This is a visible side wall of a white laboratory chiller, 2,000 a year. Positions are (x, z) in mm: x forward from the cabinet's middle, z up from the wall's lower edge.

- Base and rear panel lie inside it. M4 screws pass through at (204, 8.5), (-205, 22), (-205, 242) and (-205, 461.5).
- The deck's skirt covers it above z 454, with its inner face 0.4 outside the wall. The deck's underside is at z 477.8. One M4 deck screw, loaded with up to 150 N, must find thread here at (204, 461.5).
- The front panels lie on a face at x 213.3. Their M4 screws need thread 26.9 in from the wall's outer face, at z 33, 209, 262 and 437.
- The rear panel's outer face is at x -213.3.
- A hot compressor stands inside at x -165 to -15. A shelf flange starts at z 224.

Air must get out beside the compressor, but no finger in. The wall must be earthed.

A plain folded sheet does this job. I use 1.2 mm DC01, punched on a turret, folded once and powder-coated white. The coat is masked at the screws, so they earth the panel.

The wall is 426.6 × 466.5 mm, and its top edge ends out of sight behind the skirt. At the front it turns in by 36 mm. This return stiffens the free edge and gives the front panels a face to lie on. Four extruded collars in it, tapped M4, take their screws, and a fifth in the wall takes the deck screw. The other four holes are 4.8 mm clearance holes.

Beside the compressor are 220 square vents, 11 × 20, of 7 mm at 10 mm pitch. They open 108 cm² and stop a 12 mm test finger. The webs are 3 mm, well over one sheet thickness, so the sheet stays flat under the punch. The top row ends at z 217.5, below the shelf flange.

The part in build123d (millimetres):

```python
"""Right side. The solid's origin is the middle of the wall's outer face, 233.25 above its lower edge; y points outward.
The places below count z from the ground, 13 under that edge."""

from build123d import *

X, Y, Z = Vector(1, 0, 0), Vector(0, 1, 0), Vector(0, 0, 1)
BOTH = (-1, 1)
UP = (Align.CENTER, Align.CENTER, Align.MIN)
T = 1.2
M4_CLEAR = 4.8
COLLAR_H = 1.2
COVER_GAP = 0.4  # room for the powder coat and the scatter of the bends
DECK_W = 393
CASE_X, CASE_Y, FOOT_H, CASE_TOP = 213.3, DECK_W / 2 - T - COVER_GAP, 13, 479.5
CASE_H = CASE_TOP - FOOT_H
RETURN = 36
VENT, VENT_PITCH, VENT_X, VENT_Z = 7, 10, -119, 132
REAR_AT = Vector(-CASE_X, 0, FOOT_H + CASE_H / 2)
SIDE_AT = {s: Vector(0, s * CASE_Y, REAR_AT.Z) for s in BOTH}
SIDE_SCREWS = {s: [(Vector(x, s * CASE_Y, z), Y * s) for x, z in ((204, 21.5), (-205, 35), (-205, 255))] for s in BOTH}
DECK_SCREWS = {s: [(Vector(x, s * DECK_W / 2, 474.5), Y * s) for x in (204, -205)] for s in BOTH}
FRONT_SCREWS = [(Vector(CASE_X + T, 168 * s, z), X) for s in BOTH for z in (275, 450)]
GRILLE_SCREWS = [(Vector(CASE_X + T, 168 * s, z), X) for s in BOTH for z in (46, 222)]


def places(spots, out=0):
    return [Plane(Vector(p) + way * out, z_dir=way).location for p, way in spots]


def pegs(spots, d, start, end, mode=Mode.ADD):
    with Locations(*places(spots, start)):
        Cylinder(d / 2, end - start, align=UP, mode=mode)


def holes(spots, d=M4_CLEAR, start=-3, end=3):
    pegs(spots, d, start, end, Mode.SUBTRACT)


def collars(spots, t, under=0):
    """Extruded collars, tapped M4, in a sheet that lies so far under the screw heads."""
    pegs(spots, 4 + t, -under - t - COLLAR_H, -under)
    holes(spots, 4, -under - t - COLLAR_H, -under)


def cutouts(at, way, size, pitch=(0, 0), count=(1, 1)):
    """A grid of square-cornered openings in a wall."""
    with Locations(Plane(at, Y if way.X else X, way)), GridLocations(*pitch, *count):
        Box(*size, 6, mode=Mode.SUBTRACT)


def flange(a, b, height, t, r, lap=0):
    """A bend and its leg on the edge a-b of a sheet that lies to the left of it."""
    edge = Vector(b) - Vector(a)
    section = Plane(Vector(a), edge.cross(Z), -edge)
    with BuildPart() as p:
        with BuildSketch(section), Locations((0, r + t)):
            Circle(r + t)
            Circle(r, mode=Mode.SUBTRACT)
            Rectangle(r + t, r + t, align=(Align.MIN, Align.MAX), mode=Mode.INTERSECT)
        extrude(amount=-edge.length)
        with BuildSketch(section.offset(lap)), Locations((r, r + t)):
            Rectangle(t, height - r - t, align=Align.MIN)
        extrude(amount=-edge.length - 2 * lap)
    return p.part


def tray(length, width, t, walls, up=Z, r=None, lap=0):
    """A folded sheet by its outside sizes; walls are the heights at its -y, +x, +y and -x edges."""
    r = r or t
    y0, x1, y1, x0 = (half - (r + t if h else 0) for half, h in zip((width / 2, length / 2) * 2, walls))
    corners = [(-x0, -y0), (x1, -y0), (x1, y1), (-x0, y1)]
    with BuildPart() as p:
        with BuildSketch():
            Polygon(*corners, align=None)
        extrude(amount=t)
        for k, h in enumerate(walls):
            if h:
                add(flange(corners[k], corners[(k + 1) % 4], h, t, r, lap))
    return Plane((0, 0, 0), Y if up.X else X, up) * p.part


s = 1

with BuildPart() as p:
    add(tray(2 * CASE_X, CASE_H, T, (0, RETURN, 0, 0), Y * -s))
    with Locations(-SIDE_AT[s]):
        holes(SIDE_SCREWS[s] + DECK_SCREWS[s][1:])
        collars(DECK_SCREWS[s][:1], T, DECK_W / 2 - CASE_Y)
        collars([spot for spot in FRONT_SCREWS + GRILLE_SCREWS if spot[0].Y * s > 0], T, T)
        cutouts((VENT_X, s * CASE_Y, VENT_Z), Y, (VENT, VENT), (VENT_PITCH, VENT_PITCH), (11, 20))

result = p.part
```
